- A grill's wheel turns on this part, and it also keeps the wheel on its leg. Each wheel has its own; 40,000 a year.
- In line, from outside to inside: a wheel hub 42 mm long and 18 mm outside, then a bush 68 mm long, fixed in the leg. Both have a 12 mm bore.
- The hub needs 0.4 mm of free play at each end.
- Load: 180 N at the middle of the hub while the grill is wheeled.
- On the inner side it is secured by a bought spring clip of 2.5 mm wire, made for 9 to 13 mm pins, which passes through the pin.
- The buyer fits it at home, without special tools.
- Wet ground, grit, occasional use.

A plain pin with a head on one end and a clip on the other can be pushed in from outside by hand. It is cold headed from C10C wire, which at 40,000 a year wastes no steel on turning the shank down from the head's size.

- **Shank, 11.7 mm:** 0.3 mm loose in the 12 mm bores, so it still turns after zinc plating and with some grit. The load acts 21 mm out from the bush: 180 x 21 = 3.8 N·m, or about 25 MPa, which leaves plenty for kerbs.
- **Head, 17 mm across and 3 mm thick:** it covers the bore and stays inside the hub's 18 mm.
- **Clip hole, 3 mm:** drilled across, 112.8 mm from the head. Hub, bush and play take 110.8 mm; the rest is half the clip's wire and a little room to push it in.
- **Tip:** 6 mm beyond the hole's centre, with a 0.8 mm chamfer to find the bores.

Zinc protects it, since paint would rub off.

CAD program (FreeCAD, mm):

```python
"""Axle."""

import FreeCAD as App
import Part
from FreeCAD import Vector

CLIP_HOLE = 3
HUB_L = 42
BUSH_L, WHEEL_PLAY, AXLE_D, AXLE_HEAD_D, AXLE_HEAD_H, AXLE_TIP = 68, 0.4, 11.7, 17, 3, 6
AXLE_HOLE_AT = HUB_L + BUSH_L + 2 * WHEEL_PLAY + 2
AXLE_L = AXLE_HOLE_AT + AXLE_TIP

head = Part.makeCylinder(AXLE_HEAD_D / 2, AXLE_HEAD_H)
shank = Part.makeCylinder(AXLE_D / 2, AXLE_L, Vector(0, 0, -AXLE_L))
pin = head.fuse(shank)
end_edges = [
    e
    for e in pin.Edges
    if e.CenterOfMass.z > AXLE_HEAD_H - 0.01 or e.CenterOfMass.z < -AXLE_L + 0.01
]
pin = pin.makeChamfer(0.8, end_edges)

result = pin
for side in (1, -1):
    clip_hole = Part.makeCylinder(
        CLIP_HOLE / 2, AXLE_D, Vector(0, 0, -AXLE_HOLE_AT), Vector(side, 0, 0)
    )
    result = result.cut(clip_hole)

Part.show(result)
```
